We need 600 of these a year, two for each positioning stage. The part closes one end of the base, carries the dust cover's end and holds the two bumpers that stop the carriage. People also lift the 3.3 kg stage by it.

Datum: the base's end face, mid-width, heights from the base's underside, in mm.
- Base: 115 wide, walls up to 21 high; M6 threads at ±50, height 8.
- Cover: 1.2 sheet, 95 wide over its side lips, underside at 39; M3 screws at ±28, 3.5 inboard.
- Bumpers: 8 diameter, 4 long, M3 studs 6 long, at ±41.5, height 27. The carriage must touch them 8.5 inboard and may squeeze them by 1.1.
- Magnet track: ends 8 inboard, top at 29.3.

A full-speed stop puts about 400 N on the bumper pair. Room air, wiped with alcohol.

The carriage touches 4 mm bumpers at 8.5 mm inboard, so their seat must lie at 4.5. A ledge of that depth on the inner face provides it, and the ledge's top at 39 also carries the cover. It is 91 mm wide and fits between the cover's lips with 0.8 mm each side.

The cover's M3 threads sit 3.5 mm inboard and would break out of a 4.5 mm ledge. Over the middle 68 mm it is therefore 6.5 deep, which leaves 1.5 mm outside the thread and 0.9 to the carriage at full squeeze.

The plate is 10 mm thick. The bumpers push at height 27 and the screws hold at 8, so 400 N levers about 750 N into each M6, which is light for that size.

I mill it from 6061-T6 bar and anodise it. A recess 5 mm deep in the outer face, with a 45 degree bevel, gives fingers a hold and is open to the cutter.

The model, in CadQuery:

```python
"""End plate."""

from math import cos, radians, sin
import cadquery as cq

LENGTH = 260
WIDTH = 115
EDGE = 0.5  # chamfer
END_T, END_TOP, END_R = 10, 40.5, 5
END_SCREW_Y, END_SCREW_Z = 50, 8
LEDGE_T, LEDGE_W, LEDGE_Z, LEDGE_TOP, LEDGE_R = 4.5, 91, 22, 39, 2
BOSS_T, BOSS_W = 6.5, 68  # the ledge is thicker under the cover's screws
GRIP_W, GRIP_TOP, GRIP_R, GRIP_ANGLE, GRIP_DEPTH = 87, 37, 11, 30, 5  # finger recess, bevelled at 45 degrees
BUMPER_Y = 41.5
BUMPER_Z = 27
COVER_SCREW_X, COVER_SCREW_Y = 116.5, 28
BASE_L = LENGTH - 2 * END_T
FOOT_H = 0.5


def both(value):
    return [-value, value]


def ledge(thickness, width):
    return (
        cq.Workplane("XY", origin=(-thickness, 0, LEDGE_Z))
        .box(thickness, width, LEDGE_TOP - LEDGE_Z, centered=(False, True, False))
        .edges("|X")
        .fillet(LEDGE_R)
    )


def grip_outline(depth):
    """The finger recess at a depth under the end plate's outer face."""
    y, z, r = GRIP_W / 2 - GRIP_R, GRIP_TOP - GRIP_R, GRIP_R - depth
    lean = radians(GRIP_ANGLE)
    blend_y, blend_z = y + r * sin(lean), z - r * cos(lean)
    return (
        cq.Workplane("YZ", origin=(END_T - depth, 0, 0))
        .moveTo(y, z + r)
        .lineTo(-y, z + r)
        .tangentArcPoint((-blend_y, blend_z), relative=False)
        .tangentArcPoint((blend_y, blend_z), relative=False)
        .tangentArcPoint((y, z + r), relative=False)
        .close()
        .val()
    )


plate = (
    cq.Workplane("XY", origin=(0, 0, FOOT_H))
    .box(END_T, WIDTH, END_TOP - FOOT_H, centered=(False, True, False))
    .edges("|X and >Z")
    .fillet(END_R)
    .edges("|X and <Z")
    .fillet(2 * EDGE)
    .faces("|X")
    .edges()
    .chamfer(EDGE)
)
plate = plate.union(ledge(LEDGE_T, LEDGE_W)).union(ledge(BOSS_T, BOSS_W))

grip = cq.Solid.makeLoft([grip_outline(0), grip_outline(GRIP_DEPTH)], True)
plate = plate.cut(cq.Workplane(obj=grip))

# End screws
plate = (
    plate.copyWorkplane(cq.Workplane("YZ", origin=(END_T, 0, 0)))
    .pushPoints([(y, END_SCREW_Z) for y in both(END_SCREW_Y)])
    .cboreHole(6.6, 11, 7)
)

# Bumper taps
plate = (
    plate.copyWorkplane(cq.Workplane("ZY", origin=(-LEDGE_T, 0, 0)))
    .pushPoints([(BUMPER_Z, y) for y in both(BUMPER_Y)])
    .cboreHole(2.5, 3, 7, 8.5)
)

# Cover taps
plate = (
    plate.copyWorkplane(cq.Workplane("XY", origin=(0, 0, LEDGE_TOP)))
    .pushPoints([(COVER_SCREW_X - BASE_L / 2, y) for y in both(COVER_SCREW_Y)])
    .cboreHole(2.5, 3, 7.5, 9)
)

result = plate
```
